- Holds a robot's outer track plate at a fixed distance from its frame rail, midway between two cross beams.
- The plates' facing sides are 138 mm apart and parallel. Each has a hole for an M5 screw on the stay's axis; both plates are 3 mm thick.
- A second stay runs parallel, 27 mm away between axes.
- Load along the stay: 200 N, pull or push, when the track scrubs sideways in a turn.
- Surroundings: rain, wash water and grit inside the track.
- Quantity: 800 a year.

The only exact size is the 138 mm between the ends. Drawn 6061 bar, 12 mm in diameter, is faced to that length on the lathe and tapped M5 from both ends. Its outside needs no cut, and anodising protects it.

The threads are 15 mm deep, so a 16 mm screw through a 3 mm plate has 13 mm of hold and doesn't bottom. Twelve millimetres leaves 3.5 mm of wall round the thread and a flat shoulder for the plate. At the tapped end the section is about 93 mm², so 200 N gives 2 MPa. The neighbouring stay stays 15 mm clear.

CAD program (FreeCAD, mm):

```python
"""Stay."""

import math
import FreeCAD as App
import Part
from FreeCAD import Vector

PITCH = {3: 0.5, 4: 0.7, 5: 0.8, 6: 1, 10: 1.5, 14: 1.5, 16: 1.5, 25: 1.5, 30: 1.5}
EDGE = 0.5
STAY_TAP = (5, 15)
TRACK_X = 269
RAIL_X = 200
STAY_D = 12
PLATE_X = 2 * TRACK_X - RAIL_X
SPAN = PLATE_X - RAIL_X
Z = Vector(0, 0, 1)


def tan(a):
    return math.tan(math.radians(a))


def shaft(d, length, edge=EDGE):
    bar = Part.makeCylinder(d / 2, length)
    rims = [e for e in bar.Edges if isinstance(e.Curve, Part.Circle)]
    return bar.makeChamfer(edge, rims)


def drill_point(d):
    return d / 2 / tan(59)


def drill_depth(d, depth):
    return depth + 3 * PITCH[d]


def tapped(shape, places, d, depth):
    """Blind tapped holes, each below its place."""
    core, deep = d - PITCH[d], drill_depth(d, depth)
    for at, way in places:
        down = way * -1
        shape = shape.cut(Part.makeCylinder(d / 2, depth, at, down))
        shape = shape.cut(Part.makeCylinder(core / 2, deep - depth, at + down * depth, down))
        shape = shape.cut(Part.makeCone(core / 2, 0, drill_point(core), at + down * deep, down))
    return shape


def pillar(d, length, thread, depth):
    """A round bar that is tapped at both ends."""
    places = [(Vector(0, 0, 0), Z * -1), (Vector(0, 0, length), Z)]
    return tapped(shaft(d, length), places, thread, depth).removeSplitter()


result = pillar(STAY_D, SPAN, *STAY_TAP)
Part.show(result)
```
